- Drives and carries one end of a track on a small indoor robot; 12,000 a year.
- Datum: outer face of the body's side wall, measured outwards along the axle.
- Shaft: Ø5.4 with two flats 3.7 apart from 0.5 to its end at 7.6; tapped M2, 8 deep.
- Track centre at 16.75. Its guide lugs leave 8.8 mm between them at the links' inner faces, and more further in. On the wheel their tips reach to 23.2 mm from the axle.
- The track has 21 links of 24.6 mm pitch, with smooth elastic inner faces 2 mm inside the pin line. It runs round two such wheels, 158.8 mm apart, and is driven by friction.
- Torque up to 0.2 N m, 200 rpm, 4.4 N of weight.
- Pupils push toy pegs into the outer face: 3.7 mm holes on an 8 mm grid.
- It must come off with a screwdriver.

The track fixes the diameter. Its 516.6 mm less two runs of 158.8 leaves 199 mm, or 8.1 links a turn. A wheel that touches their inner faces then has a radius of 12.3 / tan(180° / 8.1) − 2, about 28 mm.

I mould it in PA6, 8 mm wide, which leaves 0.4 mm to the lugs on each side. The rim has 112 teeth, 0.9 mm high, to bite into the elastic links.

A hub reaches back to 1 mm from the wall and takes 6.6 mm of the flats. At 0.2 N m they press with about 6 MPa on average. The M2 screw sits on a 2 mm floor, deep in the hub, and is reached from outside.

Pockets 3 mm deep in both faces leave a 2 mm web, which limits thick lumps and sink marks. Bosses with walls of 1.65 mm surround the 3.7 mm peg holes.

The 20 peg holes lie up to 17.9 mm from the axle, where a peg stays 3.4 mm inside the tips of the guide lugs. The grid has four more places at 24 mm, but a peg that stands proud there would reach up to 2.7 mm into the lugs, which lie only 0.4 to 0.8 mm off the wheel's face, so I leave them without holes or bosses. All 20 holes are 3.7 mm wide; at 4.2 mm they would be 0.5 mm too wide to hold a peg.

The model, in FreeCAD:

```python
"""Drive wheel. Its origin lies on the axle in the middle of the track, 16.75 outside the wall; +z points outwards."""

import math
import FreeCAD as App
import Part
from FreeCAD import Vector

LINK_W = 28.5
DRAFT = 1
WHEEL_R, WHEEL_W, WHEEL_TEETH, TOOTH_H, TOOTH_TIP, TOOTH_GAP = 28, 8, 112, 0.9, 0.35, 0.45
RIM_R, RING_R, RING_WALL, POCKET_DEPTH = 25.7, 21, 1.1, 3
GRID, PEG_HOLE_D, PEG_BOSS_R, SQUARE, SMALL_POCKET, SMALL_POCKET_R = 8, 3.7, 3.5, 3.6, (1.7, 2.3), 6.6
HUB_D, HUB_PROUD, RECESS_D, RECESS_DEPTH = 9.8, 1, 8, 4
HUB_GAP, HUB_FLOOR = 1, 2  # from the wall to the hub; under the screw's head
WIDTH = 190
TRACK_Y = (WIDTH - LINK_W) / 2
T = 1.5
HULL_W = 128
BOX_H = 9.4
TAP_CLEAR = 2.4
TAP_HEAD = 4.6
SHAFT_D = 5.4
SHAFT_FLATS = 3.7
SHAFT_END = 18.5
BOX_Y = HULL_W / 2 - T - BOX_H


def post(d, z0, z1, draft=0):
    """Round boss or hole, d across at z0 and tapering towards z1."""
    height = abs(z1 - z0)
    base, axis = Vector(0, 0, z0), Vector(0, 0, 1 if z1 > z0 else -1)
    if draft:
        return Part.makeCone(d / 2, d / 2 - height * math.tan(math.radians(draft)), height, base, axis)
    return Part.makeCylinder(d / 2, height, base, axis)


def two_flats(d, flats, z):
    r, y = d / 2, flats / 2
    x = math.sqrt(r * r - y * y)
    a, b, c, e = Vector(x, -y, z), Vector(x, y, z), Vector(-x, y, z), Vector(-x, -y, z)
    return Part.Wire([
        Part.Arc(a, Vector(r, 0, z), b).toShape(),
        Part.LineSegment(b, c).toShape(),
        Part.Arc(c, Vector(-r, 0, z), e).toShape(),
        Part.LineSegment(e, a).toShape(),
    ])


HUB_END = HULL_W / 2 + HUB_GAP - TRACK_Y
SOCKET_END = BOX_Y + SHAFT_END - TRACK_Y


def wheel_holes():
    """x and y of the peg holes; pegs any further out would strike the track's guide lugs."""
    cells = [(i, j) for i in range(-2, 3) for j in range(-2, 3) if 0 < i * i + j * j <= 5]
    return [(i * GRID, j * GRID) for i, j in cells]


def pocket_block(length, width, turn, x=0, y=0):
    """Block as deep as a pocket, centred on x and y and turned about its own axis."""
    block = Part.makeBox(length, width, POCKET_DEPTH, Vector(-length / 2, -width / 2, 0))
    block.rotate(Vector(0, 0, 0), Vector(0, 0, 1), turn)
    block.translate(Vector(x, y, 0))
    return block


def wheel_pockets():
    """Solids of the pockets on one side, standing on z = 0."""
    outer = Part.makeCylinder(RIM_R, POCKET_DEPTH).cut(Part.makeCylinder(RING_R, POCKET_DEPTH))
    for turn in (45, 135):
        outer = outer.cut(pocket_block(2 * WHEEL_R, RING_WALL, turn))
    side = 3 * GRID * math.sqrt(2) - SQUARE - 2
    inner = Part.makeCylinder(RING_R - RING_WALL, POCKET_DEPTH).cut(pocket_block(side, side, 45))
    bosses = [Part.makeCylinder(PEG_BOSS_R, POCKET_DEPTH, Vector(x, y, 0)) for x, y in wheel_holes()]
    pockets = [s for shape in (outer, inner) for s in shape.cut(bosses).Solids if s.Volume >= 2 * POCKET_DEPTH]
    for i, j in ((1, 3), (3, 1)):
        for u in (-1, 1):
            for v in (-1, 1):
                pockets.append(pocket_block(SQUARE, SQUARE, 45, u * i * GRID / 2, v * j * GRID / 2))
    for turn in (45, 135, 225, 315):
        a = math.radians(turn)
        pockets.append(pocket_block(*SMALL_POCKET, turn, SMALL_POCKET_R * math.cos(a), SMALL_POCKET_R * math.sin(a)))
    return pockets


def make_wheel():
    step, root = 2 * math.pi / WHEEL_TEETH, WHEEL_R - TOOTH_H
    tooth = ((root, TOOTH_GAP / 2 / root), (WHEEL_R, (step - TOOTH_TIP / WHEEL_R) / 2), (WHEEL_R, (step + TOOTH_TIP / WHEEL_R) / 2), (root, step - TOOTH_GAP / 2 / root))
    points = [Vector(r * math.cos(k * step + a), r * math.sin(k * step + a), -WHEEL_W / 2) for k in range(WHEEL_TEETH) for r, a in tooth]
    wheel = Part.Face(Part.makePolygon(points + [points[0]])).extrude(Vector(0, 0, WHEEL_W))
    wheel = wheel.cut([Part.makeCylinder(PEG_HOLE_D / 2, WHEEL_W, Vector(x, y, -WHEEL_W / 2)) for x, y in wheel_holes()])

    pockets = wheel_pockets()
    for z in (WHEEL_W / 2 - POCKET_DEPTH, -WHEEL_W / 2):
        wheel = wheel.cut([p.translated(Vector(0, 0, z)) for p in pockets])

    front = WHEEL_W / 2 + HUB_PROUD
    wheel = wheel.fuse(post(HUB_D, WHEEL_W / 2, front, draft=DRAFT))
    wheel = wheel.fuse(post(HUB_D, -WHEEL_W / 2, HUB_END, draft=DRAFT))
    wheel = wheel.cut(post(RECESS_D, front, front - RECESS_DEPTH, draft=DRAFT))
    wheel = wheel.cut(post(TAP_HEAD + 0.2, front - RECESS_DEPTH, SOCKET_END + HUB_FLOOR, draft=DRAFT))
    wheel = wheel.cut(post(TAP_CLEAR, 0, HUB_END))
    sections = [two_flats(SHAFT_D + more, SHAFT_FLATS + more, z) for z, more in ((HUB_END, 0.8), (HUB_END + 0.4, 0.04), (SOCKET_END, 0.02))]
    wheel = wheel.cut(Part.makeLoft(sections, True, True))  # socket for the TT shaft
    return wheel.removeSplitter()


result = make_wheel()
Part.show(result)
```
